Operators read a valve's opening from a marker that turns under a clear dome, up to 92°. Design the marker; it should be seen from the side as well as from above.

Heights are from the top end of the shaft that carries it. The shaft is 6 mm round, with a flat 2.2 mm from its axis along the whole exposed length. The dome's inside is 18.2 mm in radius from height -11.5 to 0, then narrows to 13.1 mm at its ceiling, at 14. A fixed cover lies below at -16.5.

It is put on by hand as the last piece under the dome, and pulled off again for service, without tools. The only load is its own weight and vibration. Inside a sealed housing, in daylight, -10 to +60 °C. One per unit, 3,000 a year.

To be seen from all sides, the marker fills the dome: a hollow cap of 17.25 mm radius that follows the dome's shape about 1 mm inside it. It reaches from -12 to 12.8, clear of both the cover and the ceiling.

I mould it in yellow ABS with 2 mm walls. A band about 7 mm wide, sunk 0.5 mm, runs up one side, over the top and down the other. It shows the direction from the side and from above.

A 10 mm hub in the middle has a D-shaped bore, so the flat sets the angle and the cap fits only one way. Over most of its 12 mm the bore is loose and tapered. Only the last 3 mm grip the shaft, so that it goes on straight and by hand. A plain bore with 0.02 mm of interference would be too fine to mould: the bore can scatter by about 0.05 mm either way, which would leave some caps loose and others hard to push on and pull off. So the bore is 0.05 mm clear of the shaft there, flat included, and three pointed crush ribs do the gripping. They are 0.2 mm wide at the foot and 0.1 mm high, one on the flat and two on the round. Wider ones would hardly crush, and the cap would be too tight to pull off by hand. Each bites 0.05 mm into the shaft's outline, and gives way where the bore comes out tight. The scatter is across the bore, so half of it falls on each side: the bite stays between 0.025 and 0.075 mm, and the bore's own wall at least 0.025 mm clear. The ribs' lower ends slope, so that the shaft's edge crushes them and doesn't shave them.

The clearance at the flat lets the cap sit up to about 2° askew, which is little on a band that itself spans over 20°. The grip is small, so first parts need a vibration check. Crushed ribs grip less the next time, so the vibration check must include caps that have been pulled off and put back a few times.

The model, in OpenSCAD:

```openscad
/*
Indicator. Pushed by hand onto the shaft's flat; only the last 3 mm grip.

The shaft's top end is at z = 106, and z points up.
*/

$fn = 96;

DRAFT = 1;
DOME_D = 40.5;
DOME_KNEE = 106.5;
DOME_TOP = 122;
DOME_WALL = 2;
ROD_D = 6;
ROD_FLAT = 2.2;
ROD_TOP = 106;
INDICATOR_Z = 94;
GRIP_D = ROD_D + 0.1;  // clear of the shaft; the crush ribs grip
GRIP_FLAT = ROD_FLAT + 0.05;
RIB_W = 0.2;
RIB_H = 0.1;

r = DOME_D / 2 - DOME_WALL - 1;
top = DOME_TOP - DOME_WALL - 1.2;
wall = 2;
eps = 0.01;

// A profile of [radius, height], revolved.
module turned(profile) {
    rotate_extrude() polygon(profile);
}

// A round cutter with one flat, toward +x, from the underside up.
module flatted(d, flat, h, taper = 0) {
    inset = h * tan(taper);
    translate([0, 0, INDICATOR_Z - eps])
        intersection() {
            cylinder(h = h + eps, r1 = d / 2, r2 = d / 2 - inset);
            rotate([90, 0, 0])
                linear_extrude(2 * d, center = true)
                    polygon([
                        [-d, 0],
                        [flat, 0],
                        [flat - inset, h + eps],
                        [-d, h + eps],
                    ]);
        }
}

// A pointed rib on the grip's wall, rooted in the hub. Its lower end slopes, to let the shaft in.
module crush_rib(face, angle) {
    rotate(angle)
        intersection() {
            translate([0, 0, ROD_TOP - 4])
                linear_extrude(4.5)
                    polygon([[face - RIB_H, 0], [face + RIB_H, -RIB_W], [face + RIB_H, RIB_W]]);
            rotate([90, 0, 0])
                linear_extrude(2, center = true)
                    polygon([
                        [face - 0.2, ROD_TOP - 2.25],
                        [face + 0.2, ROD_TOP - 3.25],
                        [face + 0.2, ROD_TOP + 1],
                        [face - 0.2, ROD_TOP + 1],
                    ]);
        }
}

module outside(less, below = 0) {
    turned([
        [0, INDICATOR_Z - below],
        [r - less, INDICATOR_Z - below],
        [r - 0.3 - less, DOME_KNEE - less / 6],
        [12.3 - less * 0.7, top - less],
        [0, top - less],
    ]);
}

// the mark that the opening is read by
module mark() {
    difference() {
        rotate([90, 0, 90])
            linear_extrude(2 * (r + 1), center = true)
                polygon([
                    [-3.3, INDICATOR_Z - eps],
                    [3.3, INDICATOR_Z - eps],
                    [3.6, top + eps],
                    [-3.6, top + eps],
                ]);
        outside(0.5, 2 * eps);
    }
}

module boss() {
    h = top - 1 - INDICATOR_Z;
    translate([0, 0, INDICATOR_Z])
        cylinder(h = h, r1 = 10 / 2, r2 = 10 / 2 + h * tan(DRAFT));
}

module hole() {
    h = top - wall - ROD_TOP;
    translate([0, 0, ROD_TOP - eps])
        cylinder(h = h + eps, r1 = 4 / 2, r2 = 4 / 2 - h * tan(DRAFT));
}

difference() {
    union() {
        difference() {
            outside(0);
            mark();
            outside(wall, eps);
        }
        boss();
    }
    flatted(ROD_D + 0.44, ROD_FLAT + 0.22, ROD_TOP - INDICATOR_Z - 3, DRAFT);
    flatted(GRIP_D, GRIP_FLAT, ROD_TOP - INDICATOR_Z);
    hole();
}
crush_rib(GRIP_FLAT, 0);
crush_rib(GRIP_D / 2, 120);
crush_rib(GRIP_D / 2, 240);
```
